- Turning table top on which a moulded case is clamped for spray painting.
- Datum: axis of rotation. Below is a drive flange, 64 mm across, with six M5 threads on a 48 mm circle, the first at 30°.
- On top, four clamping bars, 46 mm wide, point outward at 90° to each other. Each is held by four M5 screws at 149 and 171 mm from the axis, 11 mm either side of the bar's middle.
- Under each bar's heel lies a 3 mm spacer that reaches from 155 to 185 mm and needs full support.
- The case stands on the plate under one bar, on a flat 284 mm wide, centred on that bar, that reaches from 27 to 142 mm from the axis.
- Load: 200 N, at worst all on one bar, over its screws. Speed up to 300°/s.
- Paint and cleaning solvent reach it. 600 a year.

The spacers need support out to 185 mm in four directions, so a square with its sides across the bars must measure 370 mm. Turned by 45°, a square of 294 mm would hold the spacers, but the case would hang over its edges. The corners are rounded to 16 mm for the operator's sake.

All its features are holes in a flat sheet. I laser cut it from S235, tap it and paint it. The threads and the drive's seat underneath, 64 mm across, are masked and stay bare: paint there could cut the table off from earth, and a spark from it could light the solvent's vapour.

The worst load is 200 N on one bar, 160 mm from the axis. From the rim of the drive flange that is 128 mm, or 26 N m. Even if only a strip as wide as the flange carried it, 6 mm of steel would see 67 MPa. The same 6 mm gives the sixteen M5 bar threads more than one diameter of depth, so the bars need no nuts underneath. The drive's screws pass through 5.5 mm holes from above.

The part in FreeCAD (millimetres):

```python
"""Work plate."""

import math
import FreeCAD as App
import Part
from FreeCAD import Vector

CLEAR = {3: 3.4, 4: 4.5, 5: 5.5, 6: 6.6, 8: 9, 10: 11, 12: 13.5, 16: 18}
TABLE = 370
TABLE_T = 6
BAR_SCREW_R = 160
BAR_SLOTS = 22


def polar(r, degrees):
    return r * math.cos(math.radians(degrees)), r * math.sin(math.radians(degrees))


def bolt_circle(pcd, count, start=None):
    start = 180 / count if start is None else start
    return [polar(pcd / 2, start + 360 * k / count) for k in range(count)]


def corners(w, h, x=0, y=0):
    return [(x + i * w / 2, y + j * h / 2) for i, j in ((1, -1), (1, 1), (-1, 1), (-1, -1))]


def drills(spots, d):
    """Cylinders that go right through the plate."""
    return [Part.makeCylinder(d / 2, TABLE_T + 2, Vector(u, v, -1)) for u, v in spots]


TABLE_SCREWS = bolt_circle(48, 6)
BAR_SCREWS = []
for k in range(4):
    turn = App.Rotation(Vector(0, 0, 1), 90 * k)
    for u, v in corners(BAR_SLOTS, BAR_SLOTS, BAR_SCREW_R):
        at = turn.multVec(Vector(u, v, 0))
        BAR_SCREWS.append((at.x, at.y))

plate = Part.makeBox(TABLE, TABLE, TABLE_T, Vector(-TABLE / 2, -TABLE / 2, 0))
plate = plate.makeFillet(16, [e for e in plate.Edges if e.BoundBox.ZLength > TABLE_T / 2])

result = plate.cut(drills(TABLE_SCREWS, CLEAR[5]) + drills(BAR_SCREWS, 5))
Part.show(result)
```
